This is the front upper body shell of an outdoor patrol robot, 100 a year, white and rainproof. Positions are from the front axle, x rearward, heights above ground. It meets a lower shell along a seam that falls from 363 mm at the nose (x = −92) to 325 at x = −20 and 306 at x = 250; the lower shell's half width grows from 96 to 221 mm. A 75 mm mast tube rises at x = 11 and gets its own collar. A battery 150 mm long and 234 wide, centred at x = 177, and a tray reaching 145 mm to each side must lift out upward, through an opening that another cover closes. A plastic bar 192 mm long is bonded over the opening's front edge; it stiffens that edge and takes the cover's front screws. M4 threads wait at x = −28, y = ±112 and at x = 158, y = ±201. People will lean on it.

At 100 a year a shell this size suits sheet ABS, formed over a raised tool and trimmed by a router. It is painted white, since bare ABS turns brittle in sunlight. The low walls round the edge lean in by 4° so that the shell comes off the tool, and the top is slightly crowned, which sheds rain and stiffens it. The top is 3 mm thick. A narrow outward rim is left from the formed flange, as a firm edge on the seam.

Behind the mast the top is cut away from x = 88 to the shell's rear end at 292. The opening is 300 mm wide beside the battery, which leaves 5 mm beyond the tray on each side. Two side rails remain and carry the rear screws.

The mast hole is 78 mm, so the tube has 1.5 mm all round and can lean within its tolerance; the collar covers the gap. Four 5 mm holes leave play for M4 screws in a formed part.

The model, in CadQuery:

```python
"""Deck."""

import math
import cadquery as cq

MAST_X = 11
TUBE_D = 75
SIDES = (-1, 1)  # left, right
X, Y, Z = cq.Vector(1, 0, 0), cq.Vector(0, 1, 0), cq.Vector(0, 0, 1)


def both_sides(half):
    """A plan outline from its half at +y."""
    return [(p[0], -p[1], *p[2:]) for p in half] + half[::-1]


def outline(sheet, points):
    """A closed wire on a workplane from corners (u, v) or (u, v, radius)."""
    runs = []
    for before, here, after in zip(points[-1:] + points[:-1], points, points[1:] + points[:1]):
        p = cq.Vector(*here[:2])
        if len(here) < 3 or not here[2]:
            runs.append([p])
            continue
        a, b = (cq.Vector(*before[:2]) - p).normalized(), (cq.Vector(*after[:2]) - p).normalized()
        half = math.acos(a.dot(b)) / 2
        leg = here[2] / math.tan(half)
        runs.append([p + a * leg, p + (a + b).normalized() * (here[2] / math.sin(half) - here[2]), p + b * leg])
    sheet = sheet.moveTo(runs[0][0].x, runs[0][0].y)
    for k, run in enumerate(runs):
        if k:
            sheet = sheet.lineTo(run[0].x, run[0].y)
        if len(run) == 3:
            sheet = sheet.threePointArc(run[1], run[2])
    return sheet.close()


def shifted(points, by, closed=True):
    """A polyline moved to its left, corner radii following."""
    out = []
    for k, here in enumerate(points):
        p = cq.Vector(*here[:2])
        a = (p - cq.Vector(*points[k - 1][:2])).normalized()
        b = (cq.Vector(*points[(k + 1) % len(points)][:2]) - p).normalized()
        if not closed:
            a, b = (b if k == 0 else a), (a if k == len(points) - 1 else b)
        q = p + Z.cross(a + b) * (by / (1 + a.dot(b)))
        radius = here[2] if len(here) > 2 else 0
        out.append((q.x, q.y, radius and max(radius - by * math.copysign(1, a.cross(b).z), 0.5)))
    return out


SHELL = 3
SHELL_DRAFT = 4
STEEP = 1.12
DECK_ROWS = [(-100, 378, 62, 375, 150, 322, 5), (-50, 381, 76, 379, 180, 318, 5), (0, 383, 90, 381, 200, 317, 6), (70, 383, 104, 380, 210, 315, 7),
             (150, 379, 116, 376, 218, 310, 10), (230, 378, 128, 375, 224, 303, 12), (320, 378, 140, 374, 229, 295, 14)]
DECK_PLAN = [(-93, 97, 14, 363), (-17, 183, 70, 326), (130, 208, 400, 314), (310, 223, 0, 301)]
RIM, RIM_T = 1.4, 2.9  # what the router leaves of the formed flange, and its thickness
DECK_EDGE = [(-130, 363), (-88, 363, 10), (-20, 325, 90), (250, 305.7, 100), (330, 305.7)]
DECK_END = 292
DECK_WINDOW = [(88, 108, 10), (117, 150, 10), (266, 150, 8), (266, 184, 8), (340, 184, 0)]  # tray and battery come out here


def flowing(rows, count):
    """Rows at even steps, on curves that pass through the given ones without overshoot."""
    steps = [b[0] - a[0] for a, b in zip(rows, rows[1:])]
    rates = [[(v - u) / h for u, v in zip(a, b)] for a, b, h in zip(rows, rows[1:], steps)]
    slopes = [rates[0], *([2 * p * q / (p + q) if p * q > 0 else 0 for p, q in zip(a, b)] for a, b in zip(rates, rates[1:])), rates[-1]]
    out = []
    for i in range(count):
        s, k = i * sum(steps) / (count - 1), 0
        while k < len(steps) - 1 and s > steps[k]:
            s, k = s - steps[k], k + 1
        t, h = s / steps[k], steps[k]
        out.append([(1 + 2 * t) * (1 - t) ** 2 * a + t * (1 - t) ** 2 * h * p + t * t * (3 - 2 * t) * b + t * t * (t - 1) * h * q
                    for a, b, p, q in zip(rows[k], rows[k + 1], slopes[k], slopes[k + 1])])
    return out


def turn(way, about):
    """A direction mirrored about another."""
    return about * (2 * way.dot(about)) - way


def crowned(rows, inset, count):
    """A loft with a crowned top, creases and bulging flanks, inset below its outer face."""
    rails = []
    for x, middle, y1, z1, y2, z2, bulge in flowing(rows, count):
        crease, hem = cq.Vector(x, y1, z1), cq.Vector(x, y2, z2)
        belly = (crease + hem) * 0.5 + X.cross(hem - crease).normalized() * bulge
        rails.append([cq.Vector(x, 0, middle), crease, belly, hem])
    sections = []
    for i, points in enumerate(rails):
        chords = [(b - a).normalized() for a, b in zip(points, points[1:])]
        flank = (points[3] - points[1]).normalized()
        arriving = [Y, turn(Y, chords[0]), flank, turn(flank, chords[2])]
        leaving = [Y, turn(flank, chords[1]), flank, turn(flank, chords[2])]
        right = []
        for k, (p, a, b) in enumerate(zip(points, arriving, leaving)):
            along = rails[min(i + 1, count - 1)][k] - rails[max(i - 1, 0)][k]
            m, n = along.cross(a).normalized(), along.cross(b).normalized()
            move = (m + n) * (-inset / (1 + m.dot(n)))
            right.append(p + move - along * (move.x / along.x))
        right.append(cq.Vector(right[-1].x, right[-1].y + 8, 270 - inset))
        left = [cq.Vector(p.x, -p.y, p.z) for p in right]
        edges = [cq.Edge.makeThreePointArc(left[1], right[0], right[1]), cq.Edge.makeLine(left[-1], right[-1])]
        for half in (right, left):
            edges += [cq.Edge.makeThreePointArc(*half[1:4]), cq.Edge.makeLine(*half[3:])]
        sections.append(cq.Wire.assembleEdges(edges))
    return cq.Workplane(obj=cq.Solid.makeLoft(sections))


def drafted(plan, inset, lean=SHELL_DRAFT, z0=275, z1=490):
    """A plan outline that leans in as it rises."""
    points, heights = both_sides([p[:3] for p in plan]), [p[3] for p in both_sides(plan)]
    wires = []
    for z in (z0, z1):
        moved = [shifted(points, inset + (z - h) * math.tan(math.radians(lean)))[k] for k, h in enumerate(heights)]
        corners = [(*p[:2], q[2]) for p, q in zip(moved, shifted(points, inset))]
        wires.append(outline(cq.Workplane("XY", origin=(0, 0, z)), corners).val())
    return cq.Workplane(obj=cq.Solid.makeLoft(wires, True))


def trimmed(plan):
    return outline(cq.Workplane("XY", origin=(0, 0, 250)), both_sides([p[:3] for p in plan])).extrude(250)


def below(edge, lift=0, reach=300):
    """All that lies under a line of the side view."""
    line = shifted(edge, lift, closed=False)
    corners = [(line[0][0], 240), (line[-1][0], 240), *line[::-1]]
    return outline(cq.Workplane("XZ", origin=(0, reach, 0)), corners).extrude(2 * reach)


def deck_body(inset):
    return (
        crowned(DECK_ROWS, inset, 12)
        .intersect(drafted(DECK_PLAN, RIM + STEEP * inset))
        .intersect(below([(-112, 344), (-78, 384, 12), (-40, 400), (340, 400)], -STEEP * inset))  # the sloping brow at the nose
    )


def shell_seat(body, x, y):
    """Where a screw's head lies on a white shell, and the way it faces."""
    inside = cq.Edge.makeLine(cq.Vector(x, y, 200), cq.Vector(x, y, 500)).intersect(body)
    point = max(inside.Vertices(), key=lambda v: v.Z).Center()
    face = body.facesIntersectedByLine((x, y, 500), (0, 0, -1))[0]
    return point, face.normalAt(point)


SHELL_SCREWS = {"front": (-28, 112), "middle": (158, 201)}


def shell_holes(body):
    """What the drill takes out, points included."""
    r, depth = 5 / 2, SHELL + 1
    drill = (
        cq.Workplane("XZ")
        .polyline([(0, -1), (r, -1), (r, depth), (0, depth + 0.6 * r)])
        .close()
        .revolve(360, (0, 0, 0), (0, 1, 0))
        .val()
    )
    seats = [shell_seat(body, x, s * y) for x, y in SHELL_SCREWS.values() for s in SIDES]
    return [drill.moved(cq.Location(cq.Plane(origin=point, normal=normal * -1))) for point, normal in seats]


outside = deck_body(0)

deck = (
    below(DECK_EDGE, RIM_T)
    .intersect(trimmed(DECK_PLAN))
    .union(outside)
    .cut(below(DECK_EDGE))
    .cut(deck_body(SHELL))
    .cut(cq.Workplane("XY", origin=(DECK_END, -300, 250)).box(400 - DECK_END, 600, 200, centered=False))
    .cut(trimmed(DECK_WINDOW))
    .cut(cq.Workplane("XY", origin=(MAST_X, 0, 350)).circle((TUBE_D + 3) / 2).extrude(60))
)
for drill in shell_holes(outside.val()):
    deck = deck.cut(cq.Workplane(obj=drill))

result = deck
```
